- Closes the top of a robot's oval centre link, over its battery and wiring. Datum: the link's centre, x along it.
- The housing's rim leaves an opening with round ends of 34.1 mm radius about x = ±36.5. A battery cover limits it to y = 32.9, and to y = 27.2 beyond x = 34.5.
- Hinge pins stand at x = ±36.5, 6.8 mm across where they pass the lid. The lid should steady them against tilting.
- A 3 mm cable rises 17 mm from each pin and swings with the hinge: from -152 to 28 degrees round the left pin, from 152 to 332 round the right.
- Posts for M2 screws: (-51.8, ±27.5), (51.8, -27.5), (42.3, 20.7).
- The battery's top is 2.6 mm below the link's top face. A cheek sweeps 0.55 mm above that face, so nothing may stand proud.
- 100 a year, used indoors.

The lid has to close the link, guide two moving cables and steady two pins, all within 2.6 mm of height. I make it 1.6 mm thick, which leaves 1 mm over the battery and still takes a countersunk M2 head, 1.24 mm deep.

Acetal sheet suits it, because the cables rub along the slots' edges and acetal is slippery. Each slot is 7 mm wide on a 17 mm radius and sweeps 195 degrees, so it runs at least 2 degrees past the cable's travel at either end. Sharp edges would chafe the cables, so the slots' edges are broken by 0.3 mm on both faces.

The pins pass through 7 mm holes, 0.1 mm clear all round. The outline is also 0.1 mm clear of the housing. A pin can lean only as far as these two gaps let it, so the holes must sit true to the edge. I mill both in one set-up.

The model, in CadQuery:

```python
"""Link lid. Its underside lies on z = 0, 9.85 mm above the link's centre."""

import math

import cadquery as cq

SIDE = 72.4
HINGE_PITCH = 73
LINK_R = 35.6
EDGE = 0.3  # breaks the slots' edges, where the cables rub
CLEAR = {1.6: 1.8, 2: 2.2, 2.5: 2.7, 3: 3.4}
SINK = 4.5  # ISO 10642 M2
NOTCH_R = 1.7
CABLE_R = 17
LID_T = 1.6
LID_RIM = 1.5
LID_GAP = 0.1
PIVOTS = [(-HINGE_PITCH / 2, 0), (HINGE_PITCH / 2, 0)]
LID_SCREWS = [(-51.8, -27.5), (-51.8, 27.5), (51.8, -27.5), (42.3, 20.7)]
SLOT_START, SLOT_SWEEP, SLOT_W = 150, 195, 7
LID_HOLE = 7  # steadies the pivot against tilting
HATCH_T = 2.7
NOTCH_X = (34.5, 51.7)
NOTCH_Y = 27.2


def span(x0, x1, y0, y1):
    return cq.Workplane("XY", origin=(x0, y0, 0)).box(x1 - x0, y1 - y0, LID_T, centered=False)


def arc_slot(centre, radius, start, sweep, width):
    def at(r, angle):
        a = math.radians(angle)
        return (r * math.cos(a), r * math.sin(a))

    inner, outer = radius - width / 2, radius + width / 2
    middle, end = start + sweep / 2, start + sweep
    return (
        cq.Workplane("XY", origin=(centre[0], centre[1], 0))
        .moveTo(*at(outer, start))
        .threePointArc(at(outer, middle), at(outer, end))
        .tangentArcPoint(at(inner, end), relative=False)
        .threePointArc(at(inner, middle), at(inner, start))
        .tangentArcPoint(at(outer, start), relative=False)
        .close()
        .extrude(LID_T)
    )


HATCH_Y = LINK_R - HATCH_T
LID_R = LINK_R - LID_RIM - LID_GAP

lid = (
    cq.Workplane("XY")
    .slot2D(HINGE_PITCH + 2 * LID_R, 2 * LID_R)
    .extrude(LID_T)
    .cut(span(-SIDE, SIDE, HATCH_Y - LID_GAP, SIDE))
    .cut(span(NOTCH_X[0] - NOTCH_R, SIDE, NOTCH_Y - LID_GAP, SIDE).edges("|Z").fillet(NOTCH_R))
)
for pivot, start in zip(PIVOTS, (180 - SLOT_START - SLOT_SWEEP, SLOT_START)):  # the hinge cables swing in these
    lid = lid.cut(arc_slot(pivot, CABLE_R, start, SLOT_SWEEP, SLOT_W))

slot_edges = [edge for face in lid.faces("|Z").vals() for slot in face.innerWires() for edge in slot.Edges()]
lid = lid.newObject(slot_edges).chamfer(EDGE)  # the slots are the only openings yet

lid = lid.faces(">Z").workplane(origin=(0, 0, 0)).pushPoints(PIVOTS).hole(LID_HOLE)
lid = lid.faces(">Z").workplane(origin=(0, 0, 0)).pushPoints(LID_SCREWS).cskHole(CLEAR[2], SINK, 90)

result = lid
```
